Along each side of a model submarine's deck runs a black step rail. It is there for looks, but it goes under water with the boat.

- Lies lengthwise on a cover of 62.5 mm outer radius, 57° down from the top.
- Held by two M2.5 x 8 screws, 259 mm apart, with nuts inside the 3 mm cover. The screws go in from outside and shouldn't show from the side.
- The joint between cover and hull runs 3.3 mm below the rail's centre line. Hiding it is welcome.
- It must fill and drain by itself and trap no air, or it would lift the boat high up.
- No load beyond light knocks.
- The boat has two, so two a year.

A hollow rail that floods adds almost no lift, so I use black PVC square tube, 12 mm with a 1 mm wall. It needs only a saw and a drill, and no paint.

Both ends are cut at 45°. This leaves the rail 270 mm long at its foot and lays the floor of the tube open at each end. The screws stand there, 5.5 mm from the tip, where a driver reaches them from outside and the heads sit inside the tube's outline.

Water runs in through the open ends. Five 3 mm holes, 56 mm apart in the upper side wall, let air out between them when the boat is tilted. Half the rail's width is 6 mm, so it reaches 2.7 mm past the joint and covers it.

CAD program (build123d, mm):

```python
"""Step rail. The origin is the middle of its foot, and z points straight out from the cover; the wall toward +Y is the upper one on the boat."""

from build123d import *

SIDES = (1, -1)  # the rail's two ends
CLEAR = {2: 2.2, 2.5: 2.7, 3: 3.4}  # clearance holes
RAIL_L = 270
RAIL_W = 12
RAIL_WALL = 1
RAIL_SCREW_DX, RAIL_VENT_PITCH, RAIL_VENT_D = 129.5, 56, 3
RAIL_VENTS = [Pos(k * RAIL_VENT_PITCH, RAIL_W / 2, RAIL_W / 2) * Rot(-90, 0, 0) for k in range(-2, 3)]

with BuildPart() as rail:
    with BuildSketch(Plane.XZ):
        Trapezoid(RAIL_L, RAIL_W, 45, align=(Align.CENTER, Align.MIN))
    extrude(amount=RAIL_W / 2, both=True)
    with Locations((0, 0, RAIL_W / 2)):
        Box(RAIL_L, RAIL_W - 2 * RAIL_WALL, RAIL_W - 2 * RAIL_WALL, mode=Mode.SUBTRACT)
    with Locations(*[(s * RAIL_SCREW_DX, 0) for s in SIDES]):
        Hole(CLEAR[2.5] / 2, 2 * RAIL_WALL)
    with Locations(*RAIL_VENTS):
        Hole(RAIL_VENT_D / 2, 2 * RAIL_WALL)

result = rail.part
```
